The front of our mobile platform needs a panel that closes the body between the deck and the nose cover. It carries no load beyond hands and rain.

Datum: the deck's underside; x is measured forwards from the vehicle's middle.

- Top: it is clamped under the deck by 2.9 mm screws at x = 307.5, y = ±155 and ±183. The frame reaches x = 293 at this height.
- Bottom: the nose cover's 1.5 mm lip lies on the panel's outside, 33° from upright, running inwards as it goes down. It is held by M4 screws at y = ±70, x = 330.8, 83.5 mm below the datum. Only the outside is accessible then.
- Sides: covers begin at y = ±214.3. Their front edge runs from x = 333 at the top to 351.5 at 61 below, then back to 330 at 99 below. Stay inside it.

Quantity: 300 a year.

Nothing here needs strength, so I take 2 mm 5052-H32, which bends cleanly and stands weather. Laser cutting and two bends give the whole shape.

From the top, a flat lip lies under the deck and ends at x = 294, 1 mm from the frame. The face then drops from x = 331.5 to a chin at x = 346, 60 mm down, which keeps it inside the side covers' edge. Below the chin the sheet turns inwards at 33° for 40 mm, to lie flat on the nose cover's lip.

The panel is 428 mm wide and leaves 0.3 mm at each cover. Four 3.4 mm holes in the lip take the deck's screws. The two lower points are 5.4 mm holes for M4 clinch nuts, because nobody can hold a loose nut behind the panel once it is fitted. They lie 12 mm from the lower edge.

CAD program (build123d, mm):

```python
"""Front panel. z is the height above the floor; the deck's underside, the brief's datum, is at z = 321."""

import math
from build123d import *

SKIN_T = 2
DECK_Y = 214
DECK_Z = 323
FRAME_TOP = DECK_Z - SKIN_T
RAIL_X = 296
RAIL_Y = 169
WEDGE_SCREW_X = 11.5
WEDGE_SCREW_PITCH = 28
PANEL_LIP_X = 294
PANEL_BROW, PANEL_CHIN = (331.5, FRAME_TOP), (346, 261)
PANEL_TUCK, PANEL_TUCK_L = 33, 40  # angle from upright and length of the part under the chin
NOSE_SCREW_Y = 70
NOSE_SCREW_DOWN = 28
CLEAR = {3: 3.4, 4: 4.5, 5: 5.5, 6: 6.6}
CLINCH = {4: (5.4, 7.9, 2), 6: (8.7, 11, 4)}  # shank, body and height of a self-clinching nut
DOWN = (Align.CENTER, Align.CENTER, Align.MAX)


def sin(a):
    return math.sin(math.radians(a))


def cos(a):
    return math.cos(math.radians(a))


def drilled(d, depth):
    Cylinder(d / 2, depth, align=DOWN, mode=Mode.SUBTRACT)


def bent(plane, corners, t):
    """The section of a sheet that lies to the left of the line through corners; each bend has an inner radius of t."""
    line = [Vector(p) for p in corners]
    lefts = [Vector(a.Y - b.Y, b.X - a.X).normalized() for a, b in zip(line, line[1:])]
    other = [p + (m + n) * (t / (1 + m.dot(n))) for p, m, n in zip(line, lefts[:1] + lefts, lefts + lefts[-1:])]
    with BuildSketch(plane) as face:
        Polygon(*line, *reversed(other), align=None)
        for p, q, m, n in zip(line[1:], other[1:], lefts, lefts[1:]):
            outer, inner = (p, q) if m.cross(n).Z > 0 else (q, p)
            fillet(face.vertices().sort_by_distance(inner)[0], t)
            fillet(face.vertices().sort_by_distance(outer)[0], 2 * t)
    return face.sketch


def holes(plane, places, d, t):
    with Locations(plane.offset(t)):
        with Locations(*places):
            drilled(d, t)


SIDE = Plane((0, 0, 0), (1, 0, 0), (0, -1, 0))  # sketches in x and z
WEDGE_SCREWS = [(RAIL_X + WEDGE_SCREW_X, side * RAIL_Y + way * WEDGE_SCREW_PITCH / 2) for side in (-1, 1) for way in (-1, 1)]
PANEL_UNDER = Plane((PANEL_CHIN[0], 0, PANEL_CHIN[1]), (0, 1, 0), (cos(PANEL_TUCK), 0, -sin(PANEL_TUCK)))  # the sheet's outside below the chin; y runs up it and is 0 at the chin
NOSE_SCREWS = [(side * NOSE_SCREW_Y, -NOSE_SCREW_DOWN) for side in (-1, 1)]

end = (PANEL_CHIN[0] - PANEL_TUCK_L * sin(PANEL_TUCK), PANEL_CHIN[1] - PANEL_TUCK_L * cos(PANEL_TUCK))
with BuildPart() as panel:
    extrude(bent(SIDE, [end, PANEL_CHIN, PANEL_BROW, (PANEL_LIP_X, FRAME_TOP)], SKIN_T), DECK_Y, both=True)
    holes(Plane.XY.offset(FRAME_TOP - SKIN_T), WEDGE_SCREWS, CLEAR[3], SKIN_T)
    holes(PANEL_UNDER.offset(-SKIN_T), NOSE_SCREWS, CLINCH[4][0], SKIN_T)

result = panel.part
```
